This part closes the top of a fan-cooled power module, 440 mm long, of which 2,000 are built a year. With z up from the module's underside and y from the front end of its tray, the tray's side walls stand 297.8 mm apart over their outer faces and end at z = 86 mm; the end panels offer flat seats at z = 87 mm, with M3 threads at x = ±48 and y = 9 and 429.5 mm. Transformer cores reach z = 85.5 mm, and a 0.5 mm insulating film is stuck beneath this part; the module slides into a bay 301.6 mm wide, whose rails allow its long edges a height of 88.8 mm, and the cooling air must not leak out at the sides.

Between the seats at 87 mm and the bay's limit at 88.8 mm there is room for thin sheet only. I take 1 mm galvanised steel, which needs no paint and earths through its screws. The film below it then clears the transformer cores by 1 mm.

The lid is laser-cut with four 3.4 mm holes and bent along both long edges. The lips are 12 mm deep and stiffen the sheet between its end screws. They lap the tray's walls by 10 mm, with 0.1 mm of play on each side, so air finds a long, narrow gap and no side screws are needed.

Outside, the lid measures 300 mm, which leaves 0.8 mm on each side in the bay. It runs the full 440 mm and so covers the seats of both end panels.

CAD program (build123d, mm):

```python
"""Module lid. Here z = 0 is its outer face, which lies 88 mm above the module's underside; y runs from the front end of the tray."""

import math
from build123d import *

T = 1.5  # sheet of the end panels; every sheet is bent at an inner radius of its thickness
CLEAR = {3: 3.4, 4: 4.5, 5: 5.5, 6: 6.6, 8: 8.4}  # clearance holes, ISO 273
MODULE_W = 300
MODULE_L = 440
CASE_T = 1
LID_LIP = 12
CASE_SCREW_XS, CASE_SCREW_IN = (-48, 48), 10.5
CASE_SCREW_YS = (CASE_SCREW_IN - T, MODULE_L - CASE_SCREW_IN)
RIGHT = (1, 0, 0)
REAR = (0, 1, 0)
UP = (0, 0, 1)
CUT = Mode.SUBTRACT


def across(axis, at=0):
    """The sketch plane square to an axis. Its coordinates are y, z for X; x, z for Y; x, y for Z."""
    return {"X": Plane.YZ.offset(at), "Y": Plane.XZ.offset(-at), "Z": Plane.XY.offset(at)}[axis]


def outline(corners):
    """A face with straight sides through corners (u, v) or (u, v, radius)."""
    ends, edges = [], []
    for k, corner in enumerate(corners):
        here, radius = Vector(*corner[:2]), corner[2] if len(corner) > 2 else 0
        back, ahead = ((Vector(*corners[i % len(corners)][:2]) - here).normalized() for i in (k - 1, k + 1))
        half = math.radians(back.get_angle(ahead)) / 2
        ends.append([here + way * (radius / math.tan(half)) for way in (back, ahead)])
        if radius:
            crown = here + (back + ahead).normalized() * (radius / math.sin(half) - radius)
            edges.append(Edge.make_three_point_arc(ends[-1][0], crown, ends[-1][1]))
    edges += [Edge.make_line(a[1], b[0]) for a, b in zip(ends, ends[1:] + ends[:1]) if (a[1] - b[0]).length > 1e-6]
    face = Face(Wire(edges))
    return face if face.normal_at().Z > 0 else -face


def folded(path, t, radius=None):
    """The section of a sheet that lies to the left of path and is bent at each corner."""
    radius, near, far = radius or t, [], []
    points = [Vector(*p) for p in path]
    ways = [(b - a).normalized() for a, b in zip(points, points[1:])]
    for point, a, b in zip(points, ways[:1] + ways, ways + ways[-1:]):
        other = point + Vector(-a.Y - b.Y, a.X + b.X) * (t / (1 + a.dot(b)))
        turn = a.cross(b).Z
        radii = (0, 0) if abs(turn) < 1e-9 else (radius + t, radius) if turn > 0 else (radius, radius + t)
        near.append((point.X, point.Y, radii[0]))
        far.append((other.X, other.Y, radii[1]))
    return outline(near + far[::-1])


def prism(sketch, axis, span, mode=Mode.ADD, taper=0):
    """Extrudes a sketch along an axis, from span[0] to span[1]."""
    way = Vector({"X": RIGHT, "Y": REAR, "Z": UP}[axis]) * math.copysign(1, span[1] - span[0])
    faces = [across(axis, span[0]) * face for face in sketch.faces()]
    faces, length = [f if f.normal_at().dot(way) > 0 else -f for f in faces], abs(span[1] - span[0])
    if taper:  # drafted upright, so that its sides stay planes and cones
        seat = Plane(faces[0]).location
        drafted = Solid.extrude_taper(seat.inverse() * faces[0], (0, 0, length), taper)
        add(seat * (drafted if drafted.center().Z > 0 else drafted.mirror(Plane.XY)), mode=mode)
    else:
        extrude(faces, amount=length, dir=way, mode=mode)


def rods(axis, spots, d, span, mode=Mode.ADD, end_d=None):
    """Cylinders along an axis; with end_d, cones that have that diameter at span[1]."""
    with Locations(*[across(axis, sum(span) / 2).location * Pos(*spot) for spot in spots]):
        if end_d is None:
            Cylinder(d / 2, abs(span[1] - span[0]), mode=mode)
        else:
            low, high = (d, end_d) if (span[1] > span[0]) != (axis == "Y") else (end_d, d)
            Cone(low / 2, high / 2, abs(span[1] - span[0]), mode=mode)


def holes(axis, spots, d, span, end_d=None):
    rods(axis, spots, d, span, CUT, end_d)


CASE_SCREWS = [(x, y) for y in CASE_SCREW_YS for x in CASE_SCREW_XS]

x = MODULE_W / 2
with BuildPart() as lid:
    prism(folded([(x, -LID_LIP), (x, 0), (-x, 0), (-x, -LID_LIP)], CASE_T), "Y", (0, MODULE_L))
    holes("Z", CASE_SCREWS, CLEAR[3], (-CASE_T, 0))

result = lid.part
```
